Design the piston of a double-acting air cylinder with a 32 mm bore, 1,500 a year. Its datum is the face that meets the rod's shoulder, 19.9 mm across; an 11.96 mm stem continues downward through the piston. A spacer hub 19.8 across meets its other face 7 mm below the datum, and an M8 screw at 16 N m clamps the stack. A separate wear ring on the spacer takes side loads of up to 3.1 kN, 15.7 mm below the datum. The piston carries a bought seal for a groove 24 mm at the root and 3.5 wide, and an O-ring of 1.5 mm cord that seals the stem. A rubber stop ring, 29 outside and 23 inside, is bonded on the datum plane and must be held at its rim. Air reaches 10 bar, 15 at proof.

At 10 bar the air pushes with 804 N, which is little. The clamp counts for more: 16 N m on M8 gives about 10 kN. The shoulder bears on roughly 116 mm², so the pressure is 86 MPa. The side load's 3.1 kN x 15.7 mm, about 48 N m, adds over 100 MPa at one edge and can lift the other, so this joint is to be tested. Every face is round, so the piston is turned from 6061-T6 aluminium bar and needs no coating.

It is 31 mm across, which leaves 0.5 mm to the bore all round, so the metal stays off the wall while the wear ring guides. The seal groove starts 1.5 mm above the lower face.

The 12 mm hole opens to 14.4 for the last 2 mm under the shoulder. The O-ring lies there, and the shoulder closes its groove. A rim stands 1 mm above the datum round a 29 mm recess, which centres the stop ring and holds its edge while the adhesive sets.

CAD program (FreeCAD, mm):

```python
"""Piston 32, with its lower face at z = 0; the brief's datum, the face under the rod's shoulder, is at z = 7."""

import FreeCAD as App
import Part
from FreeCAD import Vector

edge = 0.3  # broken edge
cord_groove_w = 2
cord_groove_depth = 1.2
pad_sink = 1
seal_land = 1.5

stem = 12
piston_d = 31
piston_h = 8
seal_groove = (24, 3.5)  # root diameter, width
pad = (29, 23)  # outside, inside


def half_section(points):
    """The sketch of a turned piece, from (diameter, height) corners."""
    corners = [Vector(d / 2, 0, z) for d, z in points]
    return Part.Face(Part.makePolygon(corners + corners[:1]))


def groove(d, root, z, width):
    """Corners of a groove in a diameter, going up."""
    return [(d, z), (root, z), (root, z + width), (d, z + width)]


def piston_outside():
    return [
        (piston_d - 2 * edge, 0),
        (piston_d, edge),
        *groove(piston_d, seal_groove[0], seal_land, seal_groove[1]),
        (piston_d, piston_h - edge),
        (piston_d - 2 * edge, piston_h),
    ]


def piston_inside():
    seat, ring = piston_h - pad_sink, stem + 2 * cord_groove_depth
    return [
        (stem, 0),
        (stem, seat - cord_groove_w),
        (ring, seat - cord_groove_w),
        (ring, seat - edge),
        (ring + 2 * edge, seat),
        (pad[0], seat),
        (pad[0], piston_h),
    ]


def turned(outside, inside):
    """A hollow turned piece from its two outlines, both going up."""
    return half_section(outside + inside[::-1]).revolve(Vector(0, 0, 0), Vector(0, 0, 1), 360)


result = turned(piston_outside(), piston_inside())
Part.show(result)
```
